Please design the shaft that carries a bevel pinion at one end and a drive cup at the other, in a model car's gearbox. All positions are distances from the axle's centre line.

- Bevel pinion: 14.7 to 24.5 mm, bore 5.06 mm, with a 2.05 mm cross hole at 22 mm.
- Two ball bearings, 5 x 10 x 4 mm: 24.5 to 28.5 and 37 to 41 mm.
- Gear or sensor disc: 41.2 to 45.5 mm, with a slot for a loose 2 mm pin centred at 42.7 mm. It must slide off for service.
- Drive cup: from 45.5 mm, bore 5.02 mm and 53 mm deep from the datum, with an M2.5 set screw at 49 mm.

The worst case is 0.75 N m, with 140 N across the shaft at 17 mm. It turns at up to 5,300 rpm in grease. Two go in each car, so 24 a year.

Everything slides on from one end or the other, so a single 5 mm diameter does the whole job, with no shoulders. I saw it from steel bar, face it to run from 15 to 52 mm, and grind it for the bearings. Both ends have 0.3 mm chamfers to start the bearings.

The two cross holes differ on purpose. The one at 22 mm is 1.98 mm, so its 2 mm pin presses in and stays. The one at 42.7 mm is 2.05 mm, so that pin drops out once the gear is off. A flat 0.5 mm deep, from 45.5 mm to the end, gives the set screw a face to drive.

Bending is worst across the pin hole at 22 mm: 140 N x 5 mm on the 4.0 mm³ that the hole leaves gives about 175 MPa. Torsion there is about 46 MPa, both before the notch effect. Cold-drawn free-cutting steel yields near 400 MPa, so it takes a rare stall.

CAD program (CadQuery, mm):

```python
"""Pinion shaft."""

import cadquery as cq

PLAY = 0.2
DRIVE_PIN_D = 2
DRIVE_PIN_HOLE = 1.98
HUB_PIN_HOLE = 2.05
SHAFT_D, SHAFT_FLAT, SHAFT_SPAN = 5, 2, (15, 52)
BEVEL_PIN_AT = 22
SNOUT_END = 41
WHEEL_HUB_START, WHEEL_HUB_END, WHEEL_HUB_D = SNOUT_END + PLAY, 45.5, 11  # hub of the spur or the encoder disc
WHEEL_FACE = WHEEL_HUB_START + 0.5
WHEEL_PIN_AT = WHEEL_FACE + DRIVE_PIN_D / 2  # a loose pin; the wheel slides over it, and the centre cup holds the wheel


def cross_hole(z, d):
    return cq.Workplane("XZ", origin=(0, 0, z)).circle(d / 2).extrude(WHEEL_HUB_D, both=True)


flat = (
    cq.Workplane("XY")
    .box(SHAFT_D - SHAFT_FLAT, 2 * SHAFT_D, SHAFT_SPAN[1] - WHEEL_HUB_END, centered=(False, True, False))
    .translate((SHAFT_FLAT, 0, WHEEL_HUB_END))
)

result = (
    cq.Workplane("XY", origin=(0, 0, SHAFT_SPAN[0]))
    .circle(SHAFT_D / 2)
    .extrude(SHAFT_SPAN[1] - SHAFT_SPAN[0])
    .edges("%CIRCLE")
    .chamfer(0.3)
    .cut(flat)
    .cut(cross_hole(BEVEL_PIN_AT, DRIVE_PIN_HOLE))
    .cut(cross_hole(WHEEL_PIN_AT, HUB_PIN_HOLE))
)
```
